A junction box rides on a router's fast carriage, in MDF dust. This part forms its right side and its back, and most leads leave through it.

The box is 218 x 218 and 476 high. A channel-shaped piece forms roof, front and floor; a flat plate forms the left side. Datum: the outer right rear edge, at the floor.

On the right side, as distance forward and height:
- an M40 conduit fitting at (108, 436)
- a circuit board, on four M3 standoffs at 59 and 159, heights 136 and 286
- an M6 earth stud at (178, 341)

On the back:
- six leads in a row at height 416, from 23 to 183 in steps of 32. Motor plugs 24 across must pass. Each lead gets a rubber grommet with a rim 6 wider than its hole.

60 a year.

Two walls in one folded sheet save a corner weld and keep all the holes on one laser-cut blank. I use 1.52 mm DC01: it folds sharply, welds to the other box pieces and is light on a carriage that accelerates hard.

The lead holes are 25 mm, so a 24 mm motor plug goes through and no lead has to be rewired for service. At 32 pitch the grommets' 31 mm rims sit side by side with 1 mm between them, and 7 mm of steel stays between the holes.

The conduit fitting gets a 40.5 mm hole near the top. Four 4.2 mm holes take pressed-in standoffs, drilled after cutting for a true press fit. The earth stud has a plain 6.6 mm hole, with the paint masked round it.

The sheet is full height, 476, so its top and bottom edges meet the roof and floor for welding.

The model, in build123d:

```python
"""Box back. Right side and back of the junction box.

The brief's datum, the outer right rear edge at the floor, lies at (-28, 68, 219.1); x runs to the right, y to the rear, z up.
"""

from build123d import *

UP = (0, 0, 1)
LEFT = (-1, 0, 0)
RIGHT = (1, 0, 0)
FRONT = (0, -1, 0)
REAR = (0, 1, 0)


def pair(half, middle=0):
    return [middle - half, middle + half]


def row(count, pitch, middle=0):
    return [middle + (k - (count - 1) / 2) * pitch for k in range(count)]


def grid(xs, ys, zs):
    xs, ys, zs = ([v] if isinstance(v, (int, float)) else v for v in (xs, ys, zs))
    return [(x, y, z) for y in ys for z in zs for x in xs]


SKIN = 1.52
GROUND_FLAT = 18.7
CLEAR = {3: 3.4, 4: 4.5, 5: 5.5, 6: 6.6, 8: 9, 10: 11, 12: 13.5, 16: 17.5, 24: 26}
MOTOR_PLATE_T = 15
REDUCER_REACH = 86
PINION_LIFT = 2.4                               # a pinion's face runs this far over its rack's seat
ARM_H = 254
Y_RACK_SEAT = GROUND_FLAT
Y_RACK_Z = ARM_H / 2 + Y_RACK_SEAT
SHELF_TOP = Y_RACK_Z + PINION_LIFT + REDUCER_REACH - MOTOR_PLATE_T
BOX_X, BOX_Y, BOX_TOP = (-246, -28), (-150, 68), 695
CONDUIT_OUT = (-40, 655)
BOX_EARTH = (BOX_X[1] - SKIN, -110, 560)
BOX_WAY = 25
BOARD_HOLES = grid(pair(75), pair(50), 0)
BOARD_AT = (-41, 430)
CUT = Mode.SUBTRACT
PLANES = {"X": Plane.YZ, "Y": Plane.XZ, "Z": Plane.XY}
WAYS = {"X": RIGHT, "Y": REAR, "Z": UP}


def facing(way, spots, x=None):
    """A place on each spot, with its z along way."""
    return [Location(Plane(origin=spot, x_dir=x, z_dir=way)) for spot in spots]


def rods(way, d, length, spots=((0, 0, 0),), mode=Mode.ADD):
    with Locations(*facing(way, spots)):
        Cylinder(d / 2, length, align=(Align.CENTER, Align.CENTER, Align.MIN), mode=mode)


def drill(way, d, depth, spots=((0, 0, 0),)):
    rods(way, d, depth, spots, CUT)


def outline(corners):
    """A flat face through corners (u, v) or (u, v, radius)."""
    with BuildSketch(mode=Mode.PRIVATE) as sketch:
        with BuildLine():
            Polyline([c[:2] for c in corners], close=True)
        make_face()
        for u, v, radius in (c for c in corners if len(c) == 3):
            fillet(sketch.vertices().sort_by_distance((u, v, 0))[0], radius)
    return sketch.sketch


def raise_sketch(axis, sketch, span, mode=Mode.ADD):
    """Extrudes a sketch over span along axis. Its u and v are y z for X, x z for Y, x y for Z."""
    extrude(Pos(Vector(WAYS[axis]) * min(span)) * PLANES[axis].location * sketch, abs(span[1] - span[0]), dir=WAYS[axis], mode=mode)


def prism(axis, corners, span, mode=Mode.ADD):
    raise_sketch(axis, outline(corners), span, mode)


def beside(line, gap):
    """The polyline that runs gap to the left of line."""
    ways = [(Vector(b) - Vector(a)).normalized() for a, b in zip(line, line[1:])]
    lefts = [Vector(-w.Y, w.X) for w in ways]
    steps = [(a + b) * (gap / (1 + a.dot(b))) for a, b in zip([lefts[0], *lefts], [*lefts, lefts[-1]])]
    return [(p[0] + s.X, p[1] + s.Y) for p, s in zip(line, steps)]


def folded(axis, line, t, span, radius=None):
    """Sheet folded along line, with its thickness on the left and this inside radius."""
    radius, near, far = radius or t, list(line), beside(line, t)
    for k, (a, b, c) in enumerate(zip(line, line[1:], line[2:]), 1):
        turns_left = (Vector(b) - Vector(a)).cross(Vector(c) - Vector(b)).Z > 0
        near[k], far[k] = (*near[k], radius + t * turns_left), (*far[k], radius + t * (not turns_left))
    prism(axis, near + far[::-1], span)


BOX_GLANDS = grid(row(6, 32, -131), BOX_Y[1], BOX_TOP - 60)
BOARD_SCREWS_AT = [(BOX_X[1], BOARD_AT[0] + y, BOARD_AT[1] + x) for x, y, _ in BOARD_HOLES]

with BuildPart() as part:
    folded("Z", [(BOX_X[1], BOX_Y[0]), (BOX_X[1], BOX_Y[1]), (BOX_X[0] + SKIN, BOX_Y[1])], SKIN, (SHELF_TOP, BOX_TOP))
    drill(LEFT, 40.5, SKIN, [(BOX_X[1], *CONDUIT_OUT)])
    drill(LEFT, 4.2, SKIN, BOARD_SCREWS_AT)
    drill(FRONT, BOX_WAY, SKIN, BOX_GLANDS)
    drill(RIGHT, CLEAR[6], SKIN, [BOX_EARTH])

result = part.part
```
